A thin fan disc is clamped on a motor shaft by a nut. This part sits between nut and disc.

- Shaft: 8 mm, with a flat 3.2 mm from its axis along the whole seat.
- Nut: M8, 13 mm across flats. Tightening it must not twist or mark the disc.
- Disc: aluminium, 1 mm thick. On its other side it rests on a steel flange, 24 mm across.
- The fan's vanes begin 29 mm from the axis, and air flows in around the nut, so stay within a radius of 20 mm.
- Along the shaft, 4 mm is free between disc and nut.
- 28,000 rpm; the part must run true.
- Damp air.
- One per machine, 100,000 a year.

Tightening a nut straight onto a 1 mm disc would drag it round and press on a narrow ring. This washer has the shaft's own section as its hole, flat included, with 0.02 mm play. It can't turn with the nut, so the disc feels only a straight push.

It is 2 mm thick. If the load spreads at 45°, the pressed ring grows from 13 to 17 mm across, which doubles its area from 82 to 177 mm². The outside is 24 mm, equal to the flange opposite, so the disc is backed over the same circle on both faces.

The material is aluminium 5052-H32: light, fit for damp air and a match for the disc it touches. Hole and outline are stamped in one stroke, which keeps them concentric at 28,000 rpm.

CAD program (OpenSCAD, mm):

```openscad
// Washer.

$fn = 96;

SHAFT_D = 8;
SHAFT_FLAT = 3.2;
WASHER_D = 24;
WASHER_T = 2;
KEY_PLAY = 0.02;

eps = 0.01;

// The shaft's section, with its driving flat.
module keyed(grow) {
    r = SHAFT_D / 2 + grow;
    flat = SHAFT_FLAT + grow;
    intersection() {
        circle(r);
        translate([-r - 1, -r - 1])
            square([r + 1 + flat, 2 * r + 2]);
    }
}

module washer() {
    difference() {
        cylinder(d = WASHER_D, h = WASHER_T);
        translate([0, 0, -eps])
            linear_extrude(WASHER_T + 2 * eps)
                keyed(KEY_PLAY);
    }
}

washer();
```
